Design the cover that closes the underside of a micro servo, protects its circuit board and holds its lead when someone tugs it. It meets a case of 23 x 12 mm with 0.8 mm corners, whose locating legs fit an opening of 21.3 x 10.3 mm. Taking the joint as datum, the board (21 x 10 x 0.8 mm, its corners cut away to 0.8 mm from the screws' centres) has its underside 3.1 mm down, and soldered pins reach 3.6 mm down. Four 1.2 mm screws, with heads 2.6 mm across and 0.6 high, enter from below at 9.9 and 4.4 mm from the centre lines, and their heads may not stand proud. The lead is three 1.1 mm cores side by side, leaving at the middle of one short end, at the joint. The wing's pocket ends 7.3 mm below the joint, and its air can be damp. Volume is 200,000 a year.

At this volume a shallow tray with seats and a notch is a moulding, in PBT-GF30 because of the damp. It is 5.1 mm high, with 0.85 mm walls and a 0.8 mm floor.

A pad in each corner carries the board 1.2 mm above the floor, which leaves 0.7 mm under the soldered pins. The screws pass through the same pads, so they clamp on 1.3 mm of solid plastic. Their heads lie in seats 0.7 mm deep. These are open at the case's corners: a closed rim round a 2.8 mm seat would be only 0.15 mm thick.

The notch for the lead is 3.4 mm wide and 0.9 mm high. It squeezes the 1.1 mm cores by 0.2 mm against the case above, but only over the wall's 0.85 mm. At some 4 MPa in soft PVC, 3 x 0.6 x 0.85 = 1.5 mm² of contact presses with 6 N, which at a friction of 0.4 on two faces holds about 5 N, and less as the PVC creeps. A hand's tug is 20 N or more, so the notch alone doesn't hold the lead, and the rest would reach the solder joints. A bead of epoxy 2 mm high therefore binds the cores to the top of the board where they are soldered: its 3 x π x 1.1 x 2 = 21 mm² carries about 20 N at only 1 MPa. It is laid before the board goes into the case, while that side can still be reached, and sets with the cores leaning toward the notch, whose floor is only 1.4 mm above the board. The board's designer is asked to keep 5 x 3 mm bare for it round the lead's holes, ending 1 mm short of the board's edge, so that the bead clears the case's legs.

The model, in CadQuery:

```python
"""Bottom cover: z = 0 is its underside, and the joint with the case, here the lower seam, is at z = 5.1."""

import cadquery as cq

CASE_L, CASE_W, CASE_R = 23.0, 12.0, 0.8  # at the lower seam
LOWER_SEAM = 5.1
DRAFT = 0.5
WALL, FLOOR = 0.85, 0.8
CHAMFER = 0.3
EDGE_R, ROOT_R = 0.15, 0.25
SCREW_X = 9.9
SCREW_Y = 4.4
HEAD_ROOM_D = 2.8
HEAD_ROOM_H, HEAD_ROOM_OPEN = 0.7, 2.3  # the heads' seats are open at the corners
SCREW_HOLE_D = 1.4
SCREW_SPOTS = [(sx * SCREW_X, sy * SCREW_Y) for sx in (-1, 1) for sy in (-1, 1)]
BOARD_Z = 2.0
BOARD_PAD_D = 4.4  # the corner pads that the board lies on
WIRE_D = 1.1
NOTCH_W, NOTCH_H = 3 * WIRE_D + 0.1, WIRE_D - 0.2  # the notch pinches the insulation, which holds about 5 N; the epoxy on the board takes the rest of a tug


def level(z):
    return cq.Workplane("XY", origin=(0, 0, z))


def rounded_rect(length, width, r):
    return cq.Sketch().rect(length, width).vertices().fillet(r)


def bore(d, depth, mouth=CHAMFER):
    """A hole that runs up from z = 0, with a lead-in at its mouth."""
    return (
        cq.Workplane("XZ")
        .polyline([(0, 0), (d / 2 + mouth / 2, 0), (d / 2, mouth), (d / 2, depth), (0, depth)])
        .close()
        .revolve(360, (0, 0, 0), (0, 1, 0))
    )


def corner_blocks(d, height):
    """The four corners of the case, rounded about the screws."""
    return (
        level(0)
        .pushPoints([(x + d * (1 if x > 0 else -1), y + d * (1 if y > 0 else -1)) for x, y in SCREW_SPOTS])
        .rect(3 * d, 3 * d)
        .extrude(height)
        .edges("|Z")
        .fillet(d / 2)
    )


cover = (
    level(LOWER_SEAM)
    .placeSketch(rounded_rect(CASE_L, CASE_W, CASE_R))
    .extrude(-LOWER_SEAM, taper=DRAFT)
    .edges("<Z")
    .fillet(EDGE_R)
)

# room, with a pad for the board in each corner
room = (
    level(LOWER_SEAM)
    .placeSketch(rounded_rect(CASE_L - 2 * WALL, CASE_W - 2 * WALL, CHAMFER))
    .extrude(-(LOWER_SEAM - FLOOR), taper=DRAFT)
    .cut(corner_blocks(BOARD_PAD_D, BOARD_Z))
    .edges("<Z")
    .fillet(ROOT_R)
)
cover = cover.cut(room)

# seats and holes for the screws
seats = (
    level(0)
    .pushPoints(SCREW_SPOTS)
    .circle(HEAD_ROOM_D / 2)
    .extrude(HEAD_ROOM_H)
    .union(
        level(0)
        .rarray(CASE_L, CASE_W, 2, 2)
        .rect(2 * HEAD_ROOM_OPEN, 2 * HEAD_ROOM_OPEN)
        .extrude(HEAD_ROOM_H)
    )
)
cover = cover.cut(seats)
screw_hole = bore(SCREW_HOLE_D, BOARD_Z - HEAD_ROOM_H)
for x, y in SCREW_SPOTS:
    cover = cover.cut(screw_hole.translate((x, y, HEAD_ROOM_H)))

# notch that grips the lead
notch = (
    cq.Workplane("XY")
    .box(3 * WALL, NOTCH_W, NOTCH_H, centered=(True, True, False))
    .translate((-CASE_L / 2, 0, LOWER_SEAM - NOTCH_H))
)
result = cover.cut(notch)
```
